When an underwater craft runs into a line or a weed stalk, something on top of its thruster's nose should lift it toward the duct behind, whose opening reaches 44.75 mm above the axis. That is this small fixed fin.

It stands in a slot in the nose. The slot's floor is 19 mm above the pod's axis, and its width is yours to choose. The nose is 26.75 mm in radius at its rear end and falls to about 19 mm at 22 mm further forward. Right behind the nose is the pylon's rim, 24 to 26.75 mm above the axis, which can back the fin. Below the slot's floor are 5 mm of metal, and then a well from which a key can reach up, 12 mm ahead of the rim. Over its rear 9 mm the nose is hollow to 21 mm from the axis, so the slot's floor ends 9 mm ahead of the rim.

At worst the craft hangs on the line with its full thrust, 108 N, pushing the fin's top aft. It works in salt water, and 500 are needed each year.

The line should slide up, so the leading edge is raked at about 48 degrees and rounded to 1 mm on both sides. The tip is 43 mm above the axis, close to the edge of the duct's opening. The fin is 21.5 mm long, which is where the nose has fallen to the slot's floor.

At full thrust on the tip the pylon's rim takes the push. The tipping moment is 108 × 16.25 = 1,755 N mm. The fin tips about the rear edge of the slot's floor, 9 mm ahead of the rim, so one M2 screw, 12 mm ahead of the rear corner, has a lever of only 3 mm. It holds the fin with 1,755 / 3 = 585 N, about 283 N/mm² on its 2.07 mm². The screw must therefore be stainless of class A4-70, which yields at 450 N/mm²; A4-50 yields at 210 and would stretch. It comes from inside the nose into a thread 6 mm deep, so nothing outside catches weed.

A thickness of 4 mm leaves 1 mm of metal each side of that thread. The worst section is 2 mm below the tip, where 108 × 2 N mm on about 3.6 x 4 mm gives 25 N/mm². The flat shape is milled from 6061 bar and anodised.

CAD program (FreeCAD, mm):

```python
"""Fin. The origin is its lower rear corner, in the middle of its thickness: level with the slot's floor, 19 mm above the pod's axis, at the pylon's rim. x runs aft and y up."""

import math
import FreeCAD as App
import Part
from FreeCAD import Vector

PITCH = {2: 0.4, 2.5: 0.45, 3: 0.5, 4: 0.7, 6: 1}
DRILL_POINT = 118
FIN_L, FIN_H, FIN_T, FIN_TOE, FIN_TIP, FIN_EDGE = 21.5, 24, 4, 2, 1.8, 1
FIN_SCREW_X, FIN_THREAD = 12, 6
DOWN = Vector(0, 0, -1)


def drilled_depth(d, thread):
    """How deep the full diameter of a blind thread's core hole goes."""
    return thread + 2.5 * PITCH[d]


def blind_hole(d, depth):
    """A drilled hole from z = 0 downward, with the drill's point."""
    point = d / 2 / math.tan(math.radians(DRILL_POINT / 2))
    hole = Part.makeCylinder(d / 2, depth, Vector(0, 0, 0), DOWN)
    return hole.fuse(Part.makeCone(d / 2, 0, point, Vector(0, 0, -depth), DOWN))


def blind_thread(d, thread):
    """A tapped hole from z = 0 downward, with the core hole that runs on under it."""
    core = blind_hole(d - PITCH[d], drilled_depth(d, thread))
    return core.fuse(Part.makeCylinder(d / 2, thread, Vector(0, 0, 0), DOWN)).removeSplitter()


FIN_CORNERS = [(0, 0), (0, FIN_H), (-FIN_TIP, FIN_H), (-FIN_L, FIN_TOE), (-FIN_L, 0)]


def fin_outline(z):
    points = [Vector(x, y, z) for x, y in FIN_CORNERS]
    return Part.Face(Part.makePolygon(points + points[:1]))


thread = blind_thread(2, FIN_THREAD)
thread = thread.rotated(Vector(0, 0, 0), Vector(1, 0, 0), 90).translated(Vector(-FIN_SCREW_X, 0, 0))

fin = fin_outline(-FIN_T / 2).extrude(Vector(0, 0, FIN_T))
fin = fin.makeFillet(FIN_EDGE, sorted(fin.Edges, key=lambda e: e.Length)[-2:])
fin = fin.cut(thread)

result = fin
Part.show(result)
```
